Under a conveyor's returning belt, a wedge-shaped gap over a leg bracket could draw in a finger; this part has to fill it to within 4 mm of the belt, and keep the belt's edge from rubbing on the bracket. Datum is the top of the bracket's foot at the leg's middle, with x along the belt's travel and depth measured inward from the frame's face. The bracket stands on the machine's far side, which is the left as seen along that travel. The foot is 40 mm deep and flat from x −20 to 11, with an M4 thread 8 mm long at x −14, 30 deep. The bracket's neck stands up to 5 deep. The belt, 2 mm thick, has its edge 10 deep; its underside is 15.5 high at x 0 and falls at 35° along its travel of 0.4 m/s. Only light, occasional touching is expected, in dry paper dust. Make 150 a year.

A solid wedge with a thin lip and a deep screw well is quick to print and needs no tool at 150 a year. PA12 slides well enough for a belt edge that only touches now and then.

The body is 30 mm long and 35 deep, from the neck to the foot's inner edge, and ends at x 10, before the foot's flat does. Its top falls at 35° from 25.5 to 4.5 mm, parallel to the belt. The gap is 4 mm measured upright, or 4 × cos 35° = 3.3 mm square to the belt.

Against the neck a lip 3 mm thick rises 14 mm above the slope, well past the belt's upper face. It stands 2 mm from the belt's edge, so a wandering belt meets nylon before metal. Its corner toward the oncoming belt is bevelled so as not to catch the edge.

One M4 screw holds the part, which also bears against the neck. The screw's head lies on a 5 mm floor, in an 8 mm well far below the belt.

The model, in OpenSCAD:

```openscad
// Far return guide.

$fn = 96;

CLEAR_M4 = 4.5;
GUIDE_T = 8;
GUIDE_LEAD = 2;
LEG_W = 40;
NECK_T = 5;

// return guide
RETURN_L = 30;
RETURN_H = 25.5;
RETURN_SLOPE = 35;
RETURN_LIP = 14;
RETURN_R = 1;
RETURN_SCREW = [-14, -30];  // x, z
RETURN_FLOOR = 5;
RETURN_BORE = 8;

eps = 0.01;
front = -LEG_W / 2;
low = RETURN_H - RETURN_L * tan(RETURN_SLOPE);

// Wedge outline, with its two upper corners rounded.
module outline(lip) {
    hull() {
        offset(r = RETURN_R) offset(delta = -RETURN_R)
            polygon([
                [front, 0],
                [front + RETURN_L, 0],
                [front + RETURN_L, low + lip],
                [front, RETURN_H + lip]
            ]);
        translate([front, 0]) square([RETURN_L, RETURN_R]);
    }
}

module wedge(lip, reach) {
    translate([0, 0, -reach])
        linear_extrude(reach - NECK_T) outline(lip);
}

// A hole along y, from the height y upwards.
module drill(y, d, depth) {
    translate([RETURN_SCREW[0], y, RETURN_SCREW[1]])
        rotate([-90, 0, 0]) cylinder(d = d, h = depth);
}

// Stands on the leg bracket's foot and fills the wedge under the returning belt,
// to 3.3 from it; its lip keeps the belt's edge off the neck.
// y is up, and depth runs toward -z. The mirror in the last line makes the far guide,
// whose depth runs toward +z.
module near_return_guide() {
    difference() {
        union() {
            // lip, with a lead on its front edge
            difference() {
                wedge(RETURN_LIP, GUIDE_T);
                translate([front, 0, -GUIDE_T]) rotate([0, 45, 0])
                    cube([GUIDE_LEAD, 2 * (RETURN_H + RETURN_LIP), GUIDE_LEAD], center = true);
            }
            wedge(0, LEG_W);
        }
        drill(-eps, CLEAR_M4, RETURN_FLOOR + 2 * eps);
        drill(RETURN_FLOOR, RETURN_BORE, RETURN_H);
    }
}

mirror([0, 0, 1]) near_return_guide();
```
